A ball screw's fixed bearings are clamped by a nut on the screw's M12 × 1 thread. Design that nut; 400 a year are wanted.

It bears on a hardened-bearing stack through a steel collar, 17 mm outside and 12 mm bore. From the collar's face to the end of the shaft coupling there are 9.5 mm, and the coupling must not be touched. Across the axis there is room for 40 mm. The fitter reaches it through a window with an open spanner, from above or from the side.

The screw turns at up to 4,800 rpm in both directions and reverses hard. Thrust on the nut peaks at 2,082 N on top of the clamping force. It has to stay exactly where the fitter leaves it, because the bearings' setting depends on it, yet come off again without damage to the screw's fine thread.

With 9.5 mm of room, one nut 8 mm long fits, while a pair of jam nuts would get under 5 mm each, little for a spanner. So I give one nut a lock of its own.

I turn it from C45 bar, 22 mm across, and mill four flats at 19 mm for an open spanner. The corners keep the turned 22 mm round. A radial M3 hole goes through one corner, where the wall is 5 mm; at a flat it is only 3.5. That depth hides a 3 mm set screw with a soft pad of 1.5 mm under it, which grips the thread without bruising it.

The last 1 mm is a round nose of 18 mm, faced square to the thread, so the nut presses evenly on the collar and the spanner flats stay clear of it. The outer rim has a 0.5 mm chamfer. The finish is black oxide.

The model, in FreeCAD:

```python
"""Lock nut. A square nut with turned corners; the set screw sits in one of them.

z runs from the face toward the coupling to the nose, which meets the collar at z = LOCK_L.
"""

import FreeCAD as App
import Part
from FreeCAD import Vector

EDGE = 0.5
JOURNAL_D = 12
LOCK_D = 22
LOCK_AF = 19
LOCK_L = 8
LOCK_NOSE_D = 18
LOCK_NOSE_L = 1
SET_SCREW = 3
SET_SCREW_Z = (LOCK_L - LOCK_NOSE_L) / 2

bore, rim, nose, square_l = JOURNAL_D / 2, LOCK_D / 2, LOCK_NOSE_D / 2, LOCK_L - LOCK_NOSE_L
blank = Part.makeCone(rim - EDGE, rim, EDGE).multiFuse([
    Part.makeCylinder(rim, square_l - EDGE, Vector(0, 0, EDGE)),
    Part.makeCylinder(nose, LOCK_NOSE_L, Vector(0, 0, square_l)),
]).removeSplitter()
blank = blank.cut(Part.makeCylinder(bore, LOCK_L))

square = Part.makeBox(LOCK_AF, LOCK_AF, LOCK_L, Vector(-LOCK_AF / 2, -LOCK_AF / 2, 0))
nut = blank.common(square).rotated(Vector(0, 0, 0), Vector(0, 0, 1), 45)
nut = nut.cut(Part.makeCylinder(SET_SCREW / 2, LOCK_D, Vector(0, 0, SET_SCREW_Z), Vector(0, 1, 0)))

result = nut.removeSplitter()
Part.show(result)
```
